Subject: pivot shaft for a rear lift arm of a mower deck.

The shaft carries one crank plate and turns with it through about 72 degrees, slowly, a few times an hour. Take the crank's inner face as zero and measure outward. The plate is 10 thick, from 0 to 10, with a hole of 30.2. The shaft turns in two flanged plastic bushes, bore 25, pressed into a block; the bushes' outer flange faces lie at 70.5 and 117.5. Beyond them the room is free up to 135.

The crank pulls on the shaft with up to 0.9 kN, square to its axis, at the middle of the plate. The shaft must not slide out, and must come out for a change of bushes. Grass, dust and rain get at it. Yearly need: 400.

The crank overhangs the bushes, so bending decides the size. From the plate's middle to the middle of the inner bush is 74: 0.9 kN × 74 = 67 N m, or 44 MPa in the 25 journal. S355 bright bar is ample, and it welds well to the crank.

The shaft is 30 in diameter from the crank to a shoulder at 70.2, and fits the plate's hole with 0.2 of play for welding. From there it is turned to 24.94, to run freely in the bushes.

A circlip groove, 23.9 in diameter, starts at 117.7. Shoulder and circlip hold the shaft endways with about half a millimetre of play, and one ring frees it for new bushes. It ends at 123, with a chamfer to lead it in.

The part in CadQuery (millimetres):

```python
"""Stub shaft, along z, which points outward. The crank's inner face, the brief's zero, lies at z = 330."""

import cadquery as cq

LEAD = 0.5  # lead-in chamfer
BLOCK_X = 424
BLOCK_W = 44
CROSS_D, JOURNAL_D, JOURNAL_END = 30, 25, 453
CRANK_X = 335
CRANK_T = 10
EXTERNAL_CIRCLIP_GROOVE = 23.9  # groove diameter
CLIP_GROOVE = 1.3  # groove width


def journal(d, start, end):
    return [(d / 2, start), (d / 2, end - LEAD), (d / 2 - LEAD, end)]


JOURNAL_X = BLOCK_X - BLOCK_W / 2 - 1.8
CLIP_X = BLOCK_X + BLOCK_W / 2 + 1.7


def pivot_journal():
    """(radius, z) points of a lift shaft's end: shoulder, journal and circlip groove."""
    r, groove = (JOURNAL_D - 0.06) / 2, EXTERNAL_CIRCLIP_GROOVE / 2
    return [
        (CROSS_D / 2, JOURNAL_X),
        (r, JOURNAL_X),
        (r, CLIP_X),
        (groove, CLIP_X),
        (groove, CLIP_X + CLIP_GROOVE),
        *journal(2 * r, CLIP_X + CLIP_GROOVE, JOURNAL_END),
        (0, JOURNAL_END),
    ]


start = CRANK_X - CRANK_T / 2
result = (
    cq.Workplane("XZ")
    .polyline([(0, start), (CROSS_D / 2, start), *pivot_journal()])
    .close()
    .revolve(360, (0, 0, 0), (0, 1, 0))
)
```
